Three corrugated conduits, 36 mm across, enter a laser head through a hollow shell in two halves, which must grip them so that the robot's motion does not pull on the lines inside. This part is the left half. Seen from the side, x runs forward from the tool flange and z up from its axis. The conduits enter in the middle plane at (37, 555) mm from behind, and at (142, 597) and (212, 582) mm from above, leaning back 24 and 14°. The other half meets it in that plane and has M5 threads at (186, 571), (106, 578), (139, 510) and (164, 440) mm. The shell stands on a plate at x = 30 mm with M5 threads 15 mm to the left, at z = 381 and 411 mm. The lines leave downward. 1,200 a year, near hot work.

Splitting the shell along the conduits' middle plane lets them be laid in and closed over, with no threading through. It also lets the half leave its mould straight. PC-ABS V0 is tough and resists flame, which matters near hot metal.

The shell is 38 mm deep with a 3.5 mm wall, and the mouths are cut to the conduit's own 36 mm. Behind each mouth stand two ribs, 23 and 33 mm in, with a 33 mm opening. They close into the conduit's grooves and hold it by shape, however it is pulled.

The four closing screws pass through bosses with deep wells. Each head sits only 3.5 mm from the joint, so a 16 mm screw is enough and it presses right at the seam. The wells widen outward for draft. The bottom is open for the lines, and two holes for the foot are drilled in a jig afterwards.

CAD program (CadQuery, mm):

```python
"""Left hose inlet."""

import math
import cadquery as cq

LEAD = 0.5  # lead-in chamfer
CLEARANCE = {3: 3.4, 4: 4.5, 5: 5.5, 6: 6.6, 8: 9, 10: 11, 12: 13.5, 16: 18.5}
ADAPTER_THICK = 15
HEAD_PLATE_THICK = 15
NOZZLE_X = 190
INLET = [(30, 368, 6), (30, 424, 6), (92, 440, 10), (90, 522, 26), (38, 528, 6), (36, 582, 8), (140, 602, 200), (244, 574, 24), (244, 470, 20), (150, 368, 20)]
INLET_WIDTH, INLET_WALL, INLET_SCREWS = 76, 3.5, [(186, 571), (106, 578), (139, 510), (164, 440)]
GRIP_RIBS, GRIP_D = (23, 33), 33  # behind each mouth they close into the grooves of its corrugated conduit
INLET_FOOT_Z = 396
HOSE_D = 36


def inset(corners, by):
    """The outline with every side moved inward."""
    points = [cq.Vector(c[0], c[1]) for c in corners]
    hand = math.copysign(1, sum(a.cross(b).z for a, b in zip(points, points[1:] + points[:1])))
    moved = []
    for k, corner in enumerate(corners):
        a = (points[k] - points[k - 1]).normalized()
        b = (points[(k + 1) % len(points)] - points[k]).normalized()
        p = points[k] + cq.Vector(-a.y - b.y, a.x + b.x) * (hand * by / (1 + a.dot(b)))
        radius = max(corner[2] - by * hand * math.copysign(1, a.cross(b).z), 1)
        moved.append((p.x, p.y, radius))
    return moved


def outline(work, corners):
    """A wire of straight lines, with a tangent arc at each corner."""
    points, ends = [cq.Vector(c[0], c[1]) for c in corners], []
    for k, (p, corner) in enumerate(zip(points, corners)):
        radius = corner[2]
        a = (points[k - 1] - p).normalized()
        b = (points[(k + 1) % len(points)] - p).normalized()
        half = a.getAngle(b) / 2
        run = radius / math.tan(half)
        ends.append((p + a * run, p + (a + b).normalized() * (radius / math.sin(half) - radius), p + b * run))
    work = work.moveTo(ends[-1][2].x, ends[-1][2].y)
    for start, middle, end in ends:
        work = work.lineTo(start.x, start.y).threePointArc(middle, end)
    return work.close()


def turn(profile):
    """A profile revolved about the Y axis."""
    return cq.Workplane("XY").polyline(profile).close().revolve(360, (0, 0, 0), (0, 1, 0))


def plug(mouth, diameter, start, end):
    """The room of a hose along the axis of its mouth, with a lead-in chamfer at each end."""
    return (
        cq.Workplane(mouth)
        .workplane(offset=start)
        .circle(diameter / 2)
        .extrude(end - start)
        .edges("%CIRCLE")
        .chamfer(LEAD)
    )


HEAD_FACE = ADAPTER_THICK + HEAD_PLATE_THICK
INLET_SPOTS = [(15, INLET_FOOT_Z - 15), (15, INLET_FOOT_Z + 15)]
INLET_MOUTHS = [
    cq.Plane(at, (0, 1, 0), out)
    for at, out in (((37, 0, 555), (-1, 0, 0)), ((212, 0, 582), (-0.25, 0, 1)), ((142, 0, 597), (-0.45, 0, 1)))
]


def inlet_body(wall=0):
    """A drafted block with its top edge rounded."""
    height = INLET_WIDTH / 2 - wall
    corners = inset(INLET, wall)
    narrow = inset(corners, height * math.tan(math.radians(0.6)))
    seam = outline(cq.Workplane("XZ"), corners)
    block = outline(seam.workplane(offset=-height), narrow).loft(ruled=True)
    return block.faces(">Y").edges().fillet(5 - wall)


height = INLET_WIDTH / 2

half = inlet_body().cut(inlet_body(INLET_WALL))
half = half.cut(
    cq.Workplane("XY", origin=(NOZZLE_X, 0, 360)).rect(102, 61).extrude(100).edges("|Z").fillet(4)
)

# hose mouths and their grip ribs
rib_room = inlet_body(1)
for mouth, span in zip(INLET_MOUTHS, (42, 48, 42)):
    half = half.cut(plug(mouth, HOSE_D, -16, 30))
    for depth in GRIP_RIBS:
        root = cq.Plane(mouth.toWorldCoords((height, 0, -depth)), mouth.yDir, (0, -1, 0))
        rib = cq.Workplane(root).rect(span, 2.8).extrude(height, taper=0.8)
        half = half.union(rib.intersect(rib_room))
    half = half.cut(plug(mouth, GRIP_D, -GRIP_RIBS[-1] - 4, 0))

# closing screws
boss = turn([(0, 0), (7.8, 0), (8.2, height - 2), (0, height - 2)])
hole = turn([
    (0, 0),
    (CLEARANCE[5] / 2, 0),
    (CLEARANCE[5] / 2, INLET_WALL),
    (4.7, INLET_WALL),
    (5.2, height),
    (0, height),
])
for x, z in INLET_SCREWS:
    half = half.union(boss.translate((x, 0, z))).cut(hole.translate((x, 0, z)))

# plate screws
half = half.cut(
    cq.Workplane("YZ", origin=(HEAD_FACE, 0, 0))
    .pushPoints(INLET_SPOTS)
    .circle(CLEARANCE[5] / 2)
    .extrude(INLET_WALL + 1)
)

result = half
```
